Twenty of these are needed a year, to lift small bearing sleeves by suction at 0.6 bar below atmosphere. A sleeve weighs up to 20 g, and its flat head is 14 mm across with a blind bore in the middle; a wet coating may cover the inner 10 mm of the face and must not be touched. The part hangs from a sprung stem with a 10 mm end face and a central M6 thread at least 12 mm deep, through which the air is drawn. That face stops 20 mm above the sleeve's head. Neighbouring heads begin 8 mm from the axis. Some sleeves come from a heater at up to 125 °C and are held for about a second in every 12 s.

Only the outer ring of the head may be touched, so a normal suction pad is ruled out. The tip ends in a hollow 11 mm across and 2 mm deep, and a rim 1.5 mm wide bears on the face between 11 and 14 mm. At 14 mm outside it stays 1 mm clear of the neighbouring heads.

The sleeve's bore is blind, so the hollow seals. Suction gives π/4 × 11² × 0.06 = 5.7 N, against 0.2 N of weight. A 2 mm hole carries the air up through a 12 mm long M6 stud, with a relief at its root so that the shoulder seats on the stem. The body is 20 mm long, as the stem's height asks.

I turn it from acetal, which does not scratch the head and cuts to a clean rim. Its weak point is heat: 125 °C is above what it bears continuously. Contact is short and the tip unscrews, but its life on hot sleeves is still to be tested.

CAD program (CadQuery, mm):

```python
"""Pick tip."""

import cadquery as cq

RELIEF_W, RELIEF_DEEP = 2, 1.6  # behind a stud's thread; deep is on the diameter
D, L = 14, 20
HOLLOW, HOLLOW_L = 11, 2
STUD, STUD_L = 6, 12
BORE = 2


def turned(points):
    """Half of a round piece's section, as (diameter, z)."""
    return cq.Workplane("XZ").polyline([(d / 2, z) for d, z in points]).close()


inside = [(BORE, HOLLOW_L - L), (HOLLOW, HOLLOW_L - L), (HOLLOW, -L)]
stud = [
    (STUD - RELIEF_DEEP, 0),
    (STUD - RELIEF_DEEP, RELIEF_W),
    (STUD, RELIEF_W),
    (STUD, STUD_L - 0.6),
    (STUD - 1.2, STUD_L),
    (BORE, STUD_L),
]

result = turned([*inside, (D, -L), (D, 0), *stud]).revolve(360, (0, 0, 0), (0, 1, 0))
```
